Both ears and the jaw of a toy dog are moved from a central cam by three interchangeable rods, 300,000 a year in all. All distances are from the cam's axis. The cam's surface moves from 5.5 to 8.5 mm, and the lever or ear to be pushed rests at 47 mm. Plastic guides, 4.25 mm wide, stand at 12 mm, with a second one at 27 mm for the jaw. The ear rods pass through 4.35 mm holes in the skull instead, and go in from outside after the head is closed. A sprung barb at 18.4 to 20.5 mm reaches to 1.45 mm from the rod's centreline; it must let the rod work and keep a child from drawing it out. Forces are below 1 N, and the rods may turn as they slide.

The distance from the cam at rest to the ear fixes the length: 47 - 5.5 = 41.5 mm. A diameter of 4 mm slides in the guides with 0.25 mm of play. Both ends are full hemispheres, so that the rod touches cam and ear in the same way however it has turned.

To keep the rod in, a waist 2.6 mm across runs from 9.5 to 15.5 mm from one end. At rest it lies between 15 and 21 mm from the cam's axis, and at full lift between 18 and 24 mm. The barb stays inside it in both positions and clears its floor by 0.15 mm. If the rod is pulled, the waist's inner shoulder meets the barb after 3.4 mm, just past the working stroke.

The waist goes all the way round, so the rod needs no set angle. The rod is moulded in acetal, which slides dry on the ABS guides, and parts along its axis. Only the end with the waist nearby may face the cam.

CAD program (CadQuery, mm):

```python
"""Push rod. Along X from the cam, round at both ends."""

import math

import cadquery as cq

ROD_D = 4
ROD_L = 41.5
ROD_WAIST_D = 2.6
ROD_WAIST = (9.5, 15.5)

r = ROD_D / 2
a = r * math.sqrt(0.5)

result = (
    cq.Workplane("XY")
    .moveTo(0, 0)
    .threePointArc((r - a, -a), (r, -r))
    .lineTo(ROD_WAIST[0], -r)
    .lineTo(ROD_WAIST[0], -ROD_WAIST_D / 2)
    .lineTo(ROD_WAIST[1], -ROD_WAIST_D / 2)
    .lineTo(ROD_WAIST[1], -r)
    .lineTo(ROD_L - r, -r)
    .threePointArc((ROD_L - r + a, -a), (ROD_L, 0))
    .close()
    .revolve(360, (0, 0, 0), (1, 0, 0))
)
```
